Chips that ride along a vise spindle into its nut will ruin the thread. We need a soft wiper for each end of the nut, 800 a year.

The spindle is M24 x 2, left-hand, with a root diameter of about 21.5 mm, and carries moly paste that should stay inside. The nut is steel, 34 mm long and 31.8 mm in diameter at its smaller end. It can be recessed to suit, but every millimetre taken from its length costs thread. The right-hand nut gets the same recess, and there a stop flange 30 mm in diameter must still find steel at the end face. The wiper must stay in place, and not turn in the nut, while the spindle turns through it by hand, in coolant.

A plain lip would ride on the thread's crests and leave the grooves full of chips. So this wiper is itself threaded, down to the spindle's root, and sweeps the whole profile. It is turned and threaded from polyurethane seal tube, which stands up to abrasion and coolant.

It is only 3 mm thick, so two of them leave the nut 28 mm of thread. The outside is 27 mm, which keeps a steel ring for the 30 mm stop flange. At the inner end a rib 28 mm in diameter and 1.3 mm wide snaps into the nut and stops the wiper being dragged out. The rib can't stop it turning, so it is also bonded in, while a threaded mandrel through nut and wiper holds their threads in step. Bonded at a chance angle, the wiper's thread could sit up to 1 mm, half a pitch, off the nut's, and the spindle would bind in it or tear it.

The model, in CadQuery:

```python
"""Left-hand wiper."""

import cadquery as cq

SPINDLE_D = 24
WIPER_D, WIPER_T, RIB_D, RIB_T = 27, 3, 28, 1.3  # threaded to the spindle's root, snapped into each end of a nut

wiper = (
    cq.Workplane("XY")
    .polyline([
        (0, SPINDLE_D / 2), (WIPER_T, SPINDLE_D / 2), (WIPER_T, RIB_D / 2), (WIPER_T - RIB_T, RIB_D / 2),
        (WIPER_T - RIB_T, WIPER_D / 2), (0, WIPER_D / 2),
    ])
    .close()
    .revolve(360, (0, 0, 0), (1, 0, 0))
)

result = wiper
```
